The base closes a magnetically levitated vacuum pump below and carries everything in it. Heights are from the casing joint, angles from +x.

- Casing: bore Ø330, underside at +1, twelve M10 screws on Ø368, first at 15°, reaching 15.5 mm in.
- Stator stack: ring Ø314 to Ø324 at +22.5.
- Drag stator: Ø261.9 down to -66, six M5 on Ø279, first at 0°.
- Column: spigot Ø149.8, seat at -76, six M6 on Ø168, first at 10°.
- Outlet port: Ø42 at 350°, -83, four M5 on Ø65, at 45° to the upright.
- Purge port: Ø10 at 100°, -96, four M4 on Ø38, at 45° to the upright.
- Connectors: Ø24 at 270° and 290°, -96, four M3 each, 31.8 and 28.6 square.
- Side plate: 56 square at 318°, -97.5, four M3, 47 square.
- Legs: four M8 on Ø282 at -126, first at 45°.
- Cap: Ø144 at -173, six M4 on Ø133, first at 0°.
- Water tubes, 9.53 mm: rings of Ø325 at -18 and Ø160 at -126, with six and three M4 clamp screws 10 mm outside them, at 5°, 85°, 145°, 185°, 265° and 305°, and at 45°, 150° and 300°.
- Earth lead: one M4 at 75°, 130 mm from the axis, at -126.
- Rim: three M4 from the side at -10, first at 0°.

A jammed rotor puts 35 kN m through the casing screws. The water must take 900 W. Inside is vacuum with corrosive gas. Mass at most 25 kg; 400 a year.

Weight and heat choose the material. In 6061-T6 the base weighs about 14 kg; in stainless steel it would be 14 x 7.9 / 2.7 = 41 kg, against 25 allowed. Aluminium also carries the 900 W to the water. I turn it from a billet, then mill the flats and drill the ports.

Bare aluminium does not stand up to corrosive gas such as chlorine, so all faces inside the seals, and the seals' seats, get 0.025 mm of high-phosphorus electroless nickel; the rest is masked. The model gives the sizes after plating: on a bore cut to Ø262 the layer would take half of the drag stator's 0.1 mm of play. In a thread it takes 4 x 0.025 = 0.1 mm off the pitch diameter, so the six M5 and six M6 threads inside, for drag stator and column, are tapped that much oversize.

The water tubes lie in half-round grooves on the outside, so no drilled water passage needs a plug next to the vacuum.

The casing must not touch the joint face, so it seals on a spigot. A groove of Ø324 inside the Ø330 bore squeezes a 4 mm O-ring to 3 mm. The top of the spigot carries the stators.

In a jam each M10 screw takes 35,000 / (0.184 x 12) = 15.9 kN. Over 15.5 mm of thread that averages 102 MPa of bearing pressure, against a yield near 275. The peak at the mouth of the hole is to be tested.

Below the drag stator, 10 mm of height is left as a ring channel to the outlet. A separate room under the column takes the wiring.

The model, in build123d:

```python
"""Base; sizes are after plating, with 0.025 of electroless nickel inside the seals and on their seats."""

from math import acos, atan2, cos, degrees, hypot, radians, sin, sqrt
from build123d import *

JOINT_Z = 228
SHELL_IN = 165
JOINT_R = 196
JOINT_CIRCLE, JOINT_SCREWS, HOLE_START = 368, 12, 15
BODY_R, BOSS_R = 152, 72
FLANGE_UNDER = -18
BODY_UNDER = -126
BOSS_UNDER = -173
CASING_GROOVE = (162, SHELL_IN, 8, 13)  # in the spigot
CHANNEL_R, CHANNEL_FLOOR = 131, -76  # exhaust channel
ROOM_R, ROOM_FLOOR, WELL_R = 75, -114, 56  # wiring room
CAP_CIRCLE = 133
CAP_SCREWS = 6
LEG_CIRCLE, LEGS, LEG_START = 282, 4, 45
SOCKET_ANGLES, SOCKET_PITCHES = (270, 290), (31.8, 28.6)
SOCKET_Z = -96
SOCKET_FLAT = 147.5
FLAT_TOP = -69
SOCKET_BORE = 24
PLATE_ANGLE = 318
PLATE_FLAT = 149
PLATE_Z = -97.5
PLATE_PITCH = 47
PORT_ANGLE = 350
PORT_Z = -83
PORT_FLAT = 146
PORT_R = 38
PORT_CIRCLE = 65
PORT_BORE = 42
PURGE_ANGLE = 100
PURGE_FLAT = 149
PURGE_R = 24
PURGE_CIRCLE = 38
PURGE_BORE = 10
RIM_HOLES, RIM_HOLE_Z = (0, 120, 240), -10
BED_R = 4.9
WATER_ANGLE, DROP_OUT, DROP_SIDE = 225, 165, 22
RISE_HEAD = 84
LOOP_R = 80
RUN_R, FLANGE_RUN = 162.5, 158
DROP_R, DROP_ANGLE = hypot(DROP_OUT, DROP_SIDE), degrees(atan2(DROP_SIDE, DROP_OUT))
RUN_LAG = degrees(acos(RUN_R / DROP_R))
LOOP_LAND = degrees(atan2(DROP_SIDE, RISE_HEAD) + acos(LOOP_R / hypot(RISE_HEAD, DROP_SIDE)))
CLAMP_REACH = 10
FLANGE_CLAMPS, LOOP_CLAMPS = (5, 85, 145, 185, 265, 305), (45, 150, 300)
ROWS = [(18, 18, 66, 45, 30, 3), (14, 26, 84, 40, 27, 2.5), (11, 32, 104, 35, 25, 2), (9, 36, 104, 28, 22, 2)] + 4 * [(6, 40, 104, 20, 20, 1.5)]
STATORS = [(14, 13, 35, 68, 4), (12, 14, 30, 86, 4)]
ROTOR_TOP = 396
ROW_GAP = 1.5
SHEET_STAGES = 5
SHEET_H = 6
SPACER_IN, SPACER_R, LIP_R, LIP_H = 157, 164.5, 162, 3
DRAG_CIRCLE = 279
DRAG_SCREWS = 6
COLUMN_CIRCLE = 168
COLUMN_SCREWS = 6
LEAD_SIDE = 280
STATOR_HEIGHTS = [s[0] for s in STATORS] + SHEET_STAGES * [SHEET_H]
ROW_TOPS = [ROTOR_TOP - sum(r[0] + s + 2 * ROW_GAP for r, s in zip(ROWS[:k], STATOR_HEIGHTS)) for k in range(len(ROWS))]
STATOR_ZS = [top + ROW_GAP for top in ROW_TOPS[1:]]
FLIP = Rot(180, 0, 0)


def polar(r, angle, z=0):
    return Vector(r * cos(radians(angle)), r * sin(radians(angle)), z)


def radial(r, angle, z):
    """A place on the side of the pump, with its z pointing outward and its y up."""
    return Plane(polar(r, angle, z), polar(1, angle + 90), polar(1, angle)).location


def circle(d, n, z=0, start=0):
    return [Pos(polar(d / 2, start + k * 360 / n, z)) for k in range(n)]


def square(pitch, z=0):
    return circle(pitch * sqrt(2), 4, z, 45)


def under(places):
    return [place * FLIP for place in places]


def turned(*points, mode=Mode.ADD):
    """Revolves an outline of (radius, z) or (radius, z, fillet) about z."""
    with BuildSketch(Plane.XZ) as outline:
        Polygon(*[p[:2] for p in points], align=None)
        for r, z, radius in (p for p in points if len(p) == 3):
            fillet(outline.vertices().sort_by_distance((r, z, 0))[0], radius)
    revolve(outline.sketch, Axis.Z, mode=mode)


def band(r0, r1, z0, z1, mode=Mode.ADD):
    turned((r0, z0), (r1, z0), (r1, z1), (r0, z1), mode=mode)


def drill(places, d, depth):
    """Holes that run down the -z of each place."""
    with Locations(*places):
        Cylinder(d / 2, depth, align=(Align.CENTER, Align.CENTER, Align.MAX), mode=Mode.SUBTRACT)


SOCKETS = [radial(SOCKET_FLAT, angle, SOCKET_Z) for angle in SOCKET_ANGLES]
PLATE = radial(PLATE_FLAT, PLATE_ANGLE, PLATE_Z)
PORT = radial(PORT_FLAT, PORT_ANGLE, PORT_Z)
PURGE = radial(PURGE_FLAT, PURGE_ANGLE, SOCKET_Z)
CLAMPS = [Rot(Z=a) * Pos(RUN_R + CLAMP_REACH, 0, FLANGE_UNDER) * Rot(Y=180) for a in FLANGE_CLAMPS]
CLAMPS += [Rot(Z=a) * Pos(LOOP_R + CLAMP_REACH, 0, BODY_UNDER) * Rot(Y=180) for a in LOOP_CLAMPS]
BED_ENDS = [(LOOP_R + 1, BODY_UNDER, LOOP_LAND, -1), (RUN_R, FLANGE_UNDER, DROP_ANGLE + RUN_LAG, -1), (RUN_R, FLANGE_UNDER, DROP_ANGLE + FLANGE_RUN - RUN_LAG, 1)]
RUN_OUTS = [Rot(Z=WATER_ANGLE + side * a) * Pos(r, side * way * 14, z) for r, z, a, way in BED_ENDS for side in (1, -1)]
RUN_OUT = (12, 40, 5.5)
BASE_TAPS = {
    "casing": (circle(JOINT_CIRCLE, JOINT_SCREWS, 0, HOLE_START), 10, -FLANGE_UNDER),
    "drag": (circle(DRAG_CIRCLE, DRAG_SCREWS), 5, 16),
    "column": (circle(COLUMN_CIRCLE, COLUMN_SCREWS, CHANNEL_FLOOR, LEAD_SIDE + 30), 6, 15),
    "legs": (under(circle(LEG_CIRCLE, LEGS, BODY_UNDER, LEG_START)), 8, 20),
    "cap": (under(circle(CAP_CIRCLE, CAP_SCREWS, BOSS_UNDER)), 4, 12),
    "clamps": (CLAMPS, 4, 10),
    "earth": ([Pos(polar(130, 75, BODY_UNDER)) * FLIP], 4, 14),  # for the user's earth lead
    "sockets": ([s * p for s, pitch in zip(SOCKETS, SOCKET_PITCHES) for p in square(pitch)], 3, 8),
    "rim": ([radial(JOINT_R, a, RIM_HOLE_Z) for a in RIM_HOLES], 4, 10),
    "plate": ([PLATE * p for p in square(PLATE_PITCH)], 3, 10),
    "port": ([PORT * p for p in circle(PORT_CIRCLE, 4, 0, 45)], 5, 12),
    "purge": ([PURGE * p for p in circle(PURGE_CIRCLE, 4, 0, 45)], 4, 11),
}
BASE_BORES = [(s, SOCKET_BORE, 76, 29.4, 1.5) for s in SOCKETS] + [(PORT, PORT_BORE, 52, 50, 2.3), (PURGE, PURGE_BORE, 76, 15.4, 1.5)]
BASE_FLATS = [(SOCKET_FLAT, a) for a in SOCKET_ANGLES] + [(PLATE_FLAT, PLATE_ANGLE)]
BASE_SPOTS = [(PORT, PORT_R + 1), (PURGE, PURGE_R + 1)]


def base_blank():
    top = STATOR_ZS[-1] - JOINT_Z
    with BuildPart() as piece:
        turned((CHANNEL_R, 0), (JOINT_R - 0.5, 0), (JOINT_R, -0.5), (JOINT_R, FLANGE_UNDER + 0.5), (JOINT_R - 0.5, FLANGE_UNDER),
               (BODY_R, FLANGE_UNDER), (BODY_R, BODY_UNDER + 0.5), (BODY_R - 0.5, BODY_UNDER), (BOSS_R, BODY_UNDER, 2),
               (BOSS_R, BOSS_UNDER), (WELL_R, BOSS_UNDER), (WELL_R, ROOM_FLOOR - ROOM_R + WELL_R), (ROOM_R, ROOM_FLOOR),
               (ROOM_R, CHANNEL_FLOOR), (CHANNEL_R, CHANNEL_FLOOR, 3))
        # The spigot centres and seals the casing, and carries the stator stack
        turned((SPACER_IN, 0), (SHELL_IN - 0.06, 0), (SHELL_IN - 0.06, top - LIP_H - 2), (SPACER_R, top - LIP_H), (LIP_R, top - LIP_H), (LIP_R, top), (SPACER_IN, top))
        band(*CASING_GROOVE, mode=Mode.SUBTRACT)
        for r, z in ((RUN_R, FLANGE_UNDER), (LOOP_R, BODY_UNDER)):  # beds of the water tubes
            with Locations((0, 0, z)):
                Torus(r, BED_R, mode=Mode.SUBTRACT)
    return piece.part


with BuildPart() as piece:
    add(base_blank())
    with Locations(*[radial(r, angle, FLAT_TOP) for r, angle in BASE_FLATS]):
        Box(90, 60, 10, align=(Align.CENTER, Align.MAX, Align.MIN), mode=Mode.SUBTRACT)
    with BuildSketch(*RUN_OUTS):
        RectangleRounded(*RUN_OUT[:2], 5)
    extrude(amount=RUN_OUT[2], mode=Mode.SUBTRACT)
    for place, r in BASE_SPOTS:
        drill([place * FLIP], 2 * r, 10)
    for place, d, depth, seat, seat_depth in BASE_BORES:
        drill([place], d, depth)
        drill([place], seat, seat_depth)
    for places, thread, depth in BASE_TAPS.values():
        drill(places, thread, depth)

result = piece.part
```
